Technicians write the 24 circuits of a fibre tray by hand on its lid, and need a surface for that which stays put for years. Each entry wants a line at least 4.5 mm high and 55 mm long. The lid is ABS, with a flat recess 131 mm wide, 120 mm deep and 0.3 mm below the surface. Four dimples 5.5 mm across lie in it, 50.25 mm to either side of its centre and 45.25 mm in front of and behind it; they should stay uncovered. Lids slide past neighbouring trays, so nothing may stand above the recess. Indoor air, 0 to 60 °C; 100,000 a year.

Two columns of twelve lines suit the wide recess. At 130 x 60 mm each line gets 5 mm of height and 65 mm of length. The width leaves 0.5 mm at either side of the recess, which also guides the label straight as it is stuck down. The 60 mm height ends 30 mm from the centre, well short of the dimples, whose near edges are at 42.5 mm.

The material is white self-adhesive PET film, which does not tear or swell as paper does. At 0.2 mm thick it lies 0.1 mm below the lid's surface, so a passing tray cannot catch its edge. The outline is a plain rectangle, cut from the roll with a steel-rule die.

The part in CadQuery (millimetres):

```python
"""Label."""

import cadquery as cq

LABEL, LABEL_T = (130, 60), 0.2

result = cq.Workplane("XY").rect(*LABEL).extrude(LABEL_T)
```
